A robot's upper arm is driven from one side; on the other it needs a trunnion to run in a ball bearing. Forty a year.

Datum: the arm's outer face at the shoulder, outward positive.
- Arm: a web 3 mm thick with a 40 mm bore. Behind it lies the reducer's output, with eight M3 threads on a 62 mm circle, the first at 0°, toward the elbow. One set of screws should clamp trunnion, arm and reducer.
- Bearing: 70 mm bore, from 1.5 to 11.5 mm.
- Encoder ring: 70 mm bore, from 16.5 to 20.5 mm.
- A cover closes the space at 24.5 mm.
- Leads come out along the axis and leave sideways through the web at −67.5°, in a slot 7 mm wide. A 3 mm dowel hole in the arm, at radius 23.2 and 112.5°, fixes the angle.

The clamped joint passes 30 N m at its peak, and 43 N sideways at the fingertips, 534 mm out, tips it with 23 N m. The space is dry and enclosed.

Bearing seat, encoder seat and pilot must share one axis, so I turn the trunnion from 6061. The clamped joint sets the demands.

A 2 mm long pilot centres it in the arm's 40 mm bore. The bearing seat is 70 mm with a slight press. A 74 mm collar from 11.5 to 16.5 mm stops the bearing on one side and the encoder ring on the other, which puts the ring at its height without a spacer.

The eight screws sit in counterbores, with their heads 11 mm above the arm. An M3 × 20 then passes 11 mm of hub and 3 mm of web, and keeps 6 mm of thread in the reducer. At 30 N m each screw's place carries 30 / (8 × 0.031) = 121 N by friction, and tipping pulls the worst screw with at most 2 × 23 / (8 × 0.031) = 185 N; tight M3 screws hold both. The middle is hollowed to 52 mm. A 7 mm notch through the pilot lets the leads out, and the dowel keeps it over the arm's slot.

The model, in FreeCAD:

```python
"""Shoulder hub. The upper arm's trunnion in its ball bearing; the output screws pass through it, and a dowel clocks its cable notch.

z runs outward from the arm's middle plane: the arm's outer face, the brief's datum, lies at z = 18."""

import math
import FreeCAD as App
import Part
from FreeCAD import Vector

FIT = 0.02
RING_PRESS = 0.008
LEAD_IN = 0.4
CLEAR = {2: 2.4, 2.5: 2.9, 3: 3.4, 4: 4.5, 5: 5.5, 6: 6.6}
COUNTERBORE = {2: 4.2, 2.5: 5, 3: 6, 4: 8, 5: 9.5, 6: 11}


def polar(r, angle, centre=(0, 0)):
    return (centre[0] + r * math.cos(math.radians(angle)), centre[1] + r * math.sin(math.radians(angle)))


def ring(r, count, first=0, centre=(0, 0)):
    return [polar(r, first + 360 * k / count, centre) for k in range(count)]


OUTPUT_SCREWS = ring(31, 8)
SHOULDER_BEARING, SHOULDER_BEARING_Z = (70, 90, 10), 19.5  # 61814
HUB_SCREW_Z = 29
HUB_END = 38.5
HUB_DOWEL = polar(23.2, 112.5)
ARM_HALF = 18
ARM_CABLE_ANGLE, ARM_WEB, OUTPUT_PILOT = -67.5, 15, 40


def half_section(corners, arc):
    """A turned piece's section through (radius, z) corners, closed by an arc from the last corner to the first."""
    points = [Vector(x, 0, z) for x, z in corners]
    closing = Part.Arc(points[-1], Vector(arc[0], 0, arc[1]), points[0]).toShape()
    return Part.Face(Part.Wire(Part.makePolygon(points).Edges + [closing]))


def posts(places, d, z0, z1):
    return [Part.makeCylinder(d / 2, abs(z1 - z0), Vector(x, y, min(z0, z1))) for x, y in places]


def counterbored(places, d, face, seat, back):
    return posts(places, CLEAR[d], face, back) + posts(places, COUNTERBORE[d], face, seat)


r, collar = (SHOULDER_BEARING[0] + RING_PRESS) / 2, SHOULDER_BEARING_Z + SHOULDER_BEARING[2]
pilot = OUTPUT_PILOT / 2 - FIT
floor = ARM_HALF + 4

section = half_section([
    (25, floor), (17, floor), (17, ARM_WEB + 1),
    (pilot - LEAD_IN, ARM_WEB + 1), (pilot, ARM_WEB + 1 + LEAD_IN), (pilot, ARM_HALF),
    (r - LEAD_IN, ARM_HALF), (r, ARM_HALF + LEAD_IN), (r, collar), (37, collar),
    (37, HUB_END - 4), (r, HUB_END - 4), (r, HUB_END - LEAD_IN), (r - LEAD_IN, HUB_END),
    (26.5, HUB_END), (26, HUB_END - 0.5), (26, floor + 1),
], polar(1, -45, (25, floor + 1)))
hub = section.revolve(Vector(0, 0, 0), Vector(0, 0, 1), 360)

for screw_hole in counterbored(OUTPUT_SCREWS, 3, HUB_END, HUB_SCREW_Z, ARM_HALF):
    hub = hub.cut(screw_hole)
for dowel_hole in posts([HUB_DOWEL], 3, ARM_HALF, floor):
    hub = hub.cut(dowel_hole)

# The cable notch through the pilot
notch = Part.makeBox(30, 7, ARM_HALF - ARM_WEB, Vector(0, -3.5, ARM_WEB))
notch.rotate(Vector(0, 0, 0), Vector(0, 0, 1), ARM_CABLE_ANGLE)
hub = hub.cut(notch)

result = hub.removeSplitter()
Part.show(result)
```
